The nose of a robotic mower rides on a caster whose vertical stem must turn freely and also drop 7 mm, so that a sensor notices when the nose is lifted. We need the part that holds this stem in the body.

Heights are from the ground, on the stem's axis. The body offers a round turret, 54 mm across, open below at z=88, with a 47.5 mm cavity up to z=119 and, in the middle of its roof, an 18 mm pocket up to z=125 for the stem's end and its clip. Three bosses in it, cored for 3.5 mm screws, stand on a 44 mm circle at 30°, 150° and 270°. The stem is 9.9 mm in diameter. A shoulder on it, 16 across, comes up to z=82, and a clip rests 7 mm above its upper bearing's face, at z=120. The caster's arm sweeps below z=76.

If the roller hits a kerb, 89 N act level at z=32. Mud and wet are normal. 12,000 a year.

A kerb blow tries to tip the stem, so the two bearing points should be far apart. The tube runs from z=83 to 112 and takes a flanged plain bush at each end, with the middles of their seats 20 mm apart. The lower bush then carries 89 × (107.5 − 32) / 20 = 336 N, or about 3.4 MPa, and the upper one 247 N.

Glass-filled nylon is stiff enough: where the tube leaves the flange, 247 × 19.5 / 459 gives 10 MPa, before counting the three ribs. These ribs, 2.2 mm thick, reach to within half a millimetre of the cavity's wall, which places the piece for its screws.

The flange is 54 mm across and 3 thick, and closes the turret's mouth. Three 4 mm holes take the screws.

The piece is injection moulded, with core pins from both ends. The bore is then drilled and reamed to 12 mm in one pass, so both bushes line up and the stem drops without sticking.

The part in FreeCAD (millimetres):

```python
"""Caster carrier."""

import math
import FreeCAD as App
import Part
from FreeCAD import Vector

LEAD_IN = 0.3
TURRET_D = 54
TURRET_Z = 88
TURRET_PCD = 44
BUSH_Z = (83, 112)
BUSH_SEAT = 12


def tan(angle):
    return math.tan(math.radians(angle))


def polar(radius, angle):
    return radius * math.cos(math.radians(angle)), radius * math.sin(math.radians(angle))


def drafted(u0, u1, v0, v1, start, end, draft):
    """A rectangular block along Z that has its size at start and narrows toward end."""
    inset = (end - start) * tan(draft)
    # a wedge narrows along Y, so it is stood up onto Z
    wedge = Part.makeWedge(u0, start, -v1, -v1 + inset, u0 + inset,
                           u1, end, -v0, -v0 - inset, u1 - inset)
    return wedge.rotated(Vector(0, 0, 0), Vector(1, 0, 0), 90)


def profile(corners):
    """A face of corners (radius, height) to revolve."""
    points = [Vector(radius, 0, height) for radius, height in corners]
    return Part.Face(Part.makePolygon(points + points[:1]))


def ring_of(shape, count, first=0):
    return [shape.rotated(Vector(0, 0, 0), Vector(0, 0, 1), first + k * 360 / count) for k in range(count)]


def on_circle(d, count, first=0):
    return [polar(d / 2, first + k * 360 / count) for k in range(count)]


TURRET_SCREWS = on_circle(TURRET_PCD, 3, 30)

(low, high), r = BUSH_Z, BUSH_SEAT / 2
carrier = profile([(r, low + LEAD_IN), (r + LEAD_IN, low), (9, low), (9.2, TURRET_Z - 3), (TURRET_D / 2, TURRET_Z - 3),
                   (TURRET_D / 2, TURRET_Z), (9, TURRET_Z), (8.6, high), (r + LEAD_IN, high),
                   (r, high - LEAD_IN)]).revolve(Vector(0, 0, 0), Vector(0, 0, 1), 360)

# lower rim of the flange and foot of the bush housing
rounded = [(TURRET_D / 2, TURRET_Z - 3), (9, TURRET_Z)]
edges = [e for e in carrier.Edges if isinstance(e.Curve, Part.Circle)
         and any(abs(e.Curve.Radius - radius) < 0.01 and abs(e.Curve.Center.z - z) < 0.01 for radius, z in rounded)]
carrier = carrier.makeFillet(1, edges)

carrier = carrier.fuse(ring_of(drafted(7, 23.3, -1.1, 1.1, TURRET_Z, high - 8, 0.5), 3, 90)).removeSplitter()
carrier = carrier.cut([Part.makeCylinder(2, high - low, Vector(x, y, low)) for x, y in TURRET_SCREWS])

result = carrier
Part.show(result)
```
